An aluminium piston slides in an anodised aluminium bore, and the two metals must never touch. This part keeps the piston's head central.

- Bore: 42 mm.
- Piston head: 41.4 mm across, with a groove 4.2 mm wide and 39 mm across at its root.
- Side load: up to 350 N, from either side.
- Motion: 14 mm strokes, half a second each.
- Greased once for life; -20 to +80 °C.
- Fitted by hand, without tools, over the solid head.
- The air seal is a separate ring, so this one may leak.
- Two go in each actuator, so 20,000 a year.

Since it may leak, the band can be a split ring, and that solves the fitting: it springs open over the 41.4 mm head and closes in the groove. Moulded acetal slides well on the anodised bore with one greasing.

It measures 41.8 mm outside and 39 mm inside, so it stands 0.2 mm proud of the head all round and has 0.2 mm of play in the bore's diameter. At 4 mm wide it has 0.2 mm of room along the groove. The side load is then about 350 / (41.8 x 4) = 2 MPa.

The split is 1.2 mm. From 20 to 80 °C, acetal grows about 0.7 mm more than aluminium round this ring, so the gap stays open and the band cannot jam in the bore.

The model, in FreeCAD:

```python
"""Guide band."""

import FreeCAD as App
import Part
from FreeCAD import Vector

BORE = 42
RING_PLAY = 0.2
RING_SPLIT = 1.2
BAND_W, BAND_WALL = 4, 1.5
seat = BORE
wall = BAND_WALL
width = BAND_W

ring = Part.makeCylinder((seat - RING_PLAY) / 2, width)
ring = ring.cut(Part.makeCylinder(seat / 2 - wall, width))
ring = ring.cut(Part.makeBox(seat, RING_SPLIT, width, Vector(-seat, -RING_SPLIT / 2, 0)))

result = ring
Part.show(result)
```
